The nut that lifts the robot's tool shaft needs a firm seat, and so does the motor that drives it by belt. One part should hold both, so that the belt runs true.

Datum: the tool shaft's axis and the top of the chassis's pillars.

- Pillars: M5 threads 35 mm behind the axis at 54 mm either side, and 71 mm behind at 57 mm. Two 5 mm dowels stand 53 mm behind, at 55.5 mm either side. The pillars end 28 mm behind the axis.
- Nut: its 56 mm ring reaches 12.5 mm below a 72 mm flange, which lies on top with six M4 on 64 mm.
- Motor mount: axis 124 mm behind, four M4 at 16 mm fore and aft and 40 mm either side. Its seat must lie 6 mm lower than the nut's, and a 33 mm pulley hangs between the screws.

At the lower end stop the nut's seat takes about 4.5 kN downward. 600 a year.

A plate of 6061-T6 does it, milled from one side, so that the nut's bore and the dowel holes come from the same set-up. Their distance then repeats from robot to robot.

The plate is 14 mm thick, enough to hold the nut ring's whole 12.5 mm. The nut overhangs the pillars, so the end stop's 4.5 kN bends the plate. Beside the bore, where two strips about 17 mm wide remain and an M4 thread passes through each, that gives some 60 N/mm², well below what this alloy bears.

Toward the motor the plate steps down to 8 mm, which sets the motor 6 mm lower. It splits there into two prongs 66 mm apart, and the pulley and belt hang between them. M4 threads go right through the prongs and round the nut's bore.

One dowel has a round hole and the other a slot across, so the two can't fight each other. A 40 x 76 mm window lies between the pillars.

The model, in OpenSCAD:

```openscad
// Screw nut carrier. x = 0 is the elbow's axis, 275 mm behind the tool shaft's; z = 0 is the top of the pillars.

$fn = 192;
eps = 0.01;

OUTER_LENGTH = 275;
CLEAR_5 = 5.5;
DOWEL_FREE = 5.03;
LEAD_IN = 0.5;

NUT_RING_D = 56;
NUT_CIRCLE = 64;
NUT_TAP = 4;

BELT_PITCH = 3;
BELT_LENGTH = 375;
MOTOR_WHEEL_R = 30 * BELT_PITCH / (2 * PI);
SCREW_WHEEL_R = 54 * BELT_PITCH / (2 * PI);

function belt_centres(c, rounds = 20) =
    rounds == 0 ? c :
    let (step = SCREW_WHEEL_R - MOTOR_WHEEL_R, slant = asin(step / c))
    belt_centres((BELT_LENGTH - PI * (SCREW_WHEEL_R + MOTOR_WHEEL_R) - 2 * slant * PI / 180 * step) / 2 / cos(slant), rounds - 1);

LIFT_MOTOR_X = OUTER_LENGTH - belt_centres(BELT_LENGTH / 4);

MOTOR_PLATE_BOLTS = [16, 40];
MOTOR_PLATE_TAP = 4;
PILLAR_ENDS = [[204, 57], [240, 54]];
CARRIER_DOWEL = [222, 55.5];

CARRIER = 14;
PRONG = 8;
PRONG_STEP_X = 182;
// Corners (x, y, radius)
CARRIER_OUTLINE = both_sides([
    [OUTER_LENGTH + 40, 23, 36],
    [246.5, 60, 6],
    [197, 64, 6],
    [178, 47, 12],
    [LIFT_MOTOR_X - 24, 47, 5],
    [LIFT_MOTOR_X - 24, 33, 5],
    [176, 33, 9]
]);

// The corners, and their mirror images in the X axis in the opposite order.
function both_sides(places) = concat(
    places,
    [for (i = [len(places) - 1 : -1 : 0]) [places[i][0], -places[i][1], places[i][2]]]
);

function xy(p) = [p[0], p[1]];
function unit(v) = v / norm(v);

// The arc that rounds corner p between its neighbours a and b.
function corner_arc(a, p, b, r) =
    let (
        u = unit(a - p),
        v = unit(b - p),
        half = acos(u * v) / 2,
        centre = p + unit(u + v) * r / sin(half),
        from = p + u * r / tan(half) - centre,
        start = atan2(from[1], from[0]),
        turn = sign(cross(v, u)) * (180 - 2 * half),
        steps = ceil($fn * abs(turn) / 360)
    )
    [for (i = [0 : steps]) centre + r * [cos(start + turn * i / steps), sin(start + turn * i / steps)]];

// A face through corners (x, y, radius).
module outline(points) {
    n = len(points);
    polygon([
        for (i = [0 : n - 1])
            each corner_arc(xy(points[(i + n - 1) % n]), xy(points[i]), xy(points[(i + 1) % n]), points[i][2])
    ]);
}

module box_outline(length, width, r) {
    offset(r = r) square([length - 2 * r, width - 2 * r], center = true);
}

module dowel_slot() {
    hull()
        for (x = [-1, 1])
            translate([x, 0]) circle(d = DOWEL_FREE);
}

// Cuts a face right through the carrier.
module through() {
    translate([0, 0, -eps]) linear_extrude(CARRIER + 2 * eps) children();
}

// A bore with a lead-in at the top.
module seat_bore(d) {
    translate([0, 0, -eps]) cylinder(d = d, h = CARRIER + 2 * eps);
    translate([0, 0, CARRIER - LEAD_IN])
        cylinder(r1 = d / 2, r2 = d / 2 + LEAD_IN + eps, h = LEAD_IN + eps);
}

difference() {
    linear_extrude(CARRIER) outline(CARRIER_OUTLINE);

    // Prong step
    translate([PRONG_STEP_X - 200, -100, PRONG]) cube([200, 200, CARRIER - PRONG + eps]);

    // Window
    through() translate([212, 0]) box_outline(40, 76, 9);

    // Nut seat
    translate([OUTER_LENGTH, 0, 0]) seat_bore(NUT_RING_D);

    through() {
        // Pillar bolts
        for (p = PILLAR_ENDS, side = [-1, 1])
            translate([p[0], side * p[1]]) circle(d = CLEAR_5);

        // Dowel hole and slot
        translate(CARRIER_DOWEL) circle(d = DOWEL_FREE);
        translate([CARRIER_DOWEL[0], -CARRIER_DOWEL[1]]) rotate(90) dowel_slot();

        // Nut taps
        translate([OUTER_LENGTH, 0])
            for (k = [0 : 5])
                rotate(30 + 60 * k) translate([NUT_CIRCLE / 2, 0]) circle(d = NUT_TAP);

        // Prong taps
        for (i = [-1, 1], j = [-1, 1])
            translate([LIFT_MOTOR_X + i * MOTOR_PLATE_BOLTS[0], j * MOTOR_PLATE_BOLTS[1]])
                circle(d = MOTOR_PLATE_TAP);
    }
}
```
